The fixed core of a drone's outrunner motor: it holds the wound stator and both bearings on the pod's deck. Take the deck's top as zero, heights upward.

- Deck: 2.5 mm thick, with a 28 mm centre hole and four 4.5 mm holes on a 35 mm circle.
- Stator: 44 mm bore, laminations from 5.5 to 25.5, solid out to 54 mm diameter. Outside that, the windings hang 2.5 mm lower.
- Bearings: two sealed, 12 x 24 x 6, at -1 to 5 and at 19.5 to 25.5. A wave washer, 0.8 mm high when fitted, pushes up the upper outer ring. A 15 mm spacer turns between the inner rings.

Full thrust pushes the lower outer ring upward with 137 N. The stator reacts with up to 5.2 N m. The air gap is 0.3 mm, so everything must run true. Outdoors, 2,400 a year.

With a 0.3 mm air gap, the bearing seats and the stator seat have to share one axis. I turn the carrier from 6061 bar, which is light and carries the windings' heat to the deck.

A 28 mm pilot centres it in the deck. Above that a flange, 48 mm across, lifts the laminations to 5.5 mm and stays inside the windings. The stator is bonded on a 43.96 mm seat: 5.2 N m is 236 N at that radius, under 0.1 MPa on the bond.

The bearing seats are 24.02 mm, with a 21 mm waist between them. The lower ring pushes up against the waist at 5 mm, so lift goes straight into metal. The upper seat is 0.8 mm deeper than its bearing, for the wave washer.

Four M4 threads, 9 mm deep, meet the deck's holes. Between them, four 6.5 mm holes take out weight.

The part in build123d (millimetres):

```python
"""Stator carrier, upright. The deck's top lies at z = 12, so every z here is 12 more than the brief's height."""

import math
from build123d import *

DECK_Z = 12
STATOR_BORE = 44
STATOR_FROM = 17.5
STATOR_H = 20
PILOT_D, CARRIER_PCD = 28, 35
BEARING_D = 24
BEARING_W = 6
BEARING_Z = (11, STATOR_FROM + STATOR_H - BEARING_W)
WAVE_GAP = 0.8


def polar(r, angle):
    return r * math.cos(math.radians(angle)), r * math.sin(math.radians(angle))


def turned(x, y, angle):
    c, s = polar(1, angle)
    return c * x - s * y, s * x + c * y


def square_on(pcd):
    return [polar(pcd / 2, a) for a in (45, 135, 225, 315)]


def lathe(outline, axis=Axis.Z):
    """A solid of revolution: (radius, height) about Z, or (x, radius) about X."""
    with BuildPart() as part:
        with BuildSketch(Plane.XZ if axis == Axis.Z else Plane.XY):
            Polygon(*outline, align=None)
        revolve(axis=axis)
    return part.part


def rod(d, start, end):
    start, end = Vector(start), Vector(end)
    return Solid.make_cylinder(d / 2, (end - start).length, Plane(start, z_dir=end - start))


CARRIER_TOP, CARRIER_THREAD, CARRIER_VENT = STATOR_FROM + STATOR_H, 9, 6.5


def carrier_outline():
    seat, waist, stator, pilot, foot = BEARING_D / 2 + 0.01, BEARING_D / 2 - 1.5, STATOR_BORE / 2 - 0.02, PILOT_D / 2 - 0.02, DECK_Z - 2
    outside = [(pilot - 0.4, foot), (pilot, foot + 0.4), (pilot, DECK_Z), (stator + 2, DECK_Z), (stator + 2, STATOR_FROM), (stator, STATOR_FROM), (stator, CARRIER_TOP - 0.6), (stator - 0.6, CARRIER_TOP)]
    ledge = BEARING_Z[1] - WAVE_GAP  # both bearings are bonded; the upper one slides on its spring until the compound sets
    inside = [(seat + 0.4, CARRIER_TOP), (seat, CARRIER_TOP - 0.4), (seat, ledge), (waist, ledge), (waist, BEARING_Z[0] + BEARING_W), (seat, BEARING_Z[0] + BEARING_W), (seat, foot + 0.4), (seat + 0.4, foot)]
    return outside, inside


outside, inside = carrier_outline()
with BuildPart() as carrier:
    add(lathe(outside + inside))
    add([rod(4, (*at, DECK_Z), (*at, DECK_Z + CARRIER_THREAD + 3)) for at in square_on(CARRIER_PCD)], mode=Mode.SUBTRACT)
    add([rod(CARRIER_VENT, (*turned(*at, 45), DECK_Z), (*turned(*at, 45), CARRIER_TOP)) for at in square_on(CARRIER_PCD)], mode=Mode.SUBTRACT)  # lightening

result = carrier.part
```
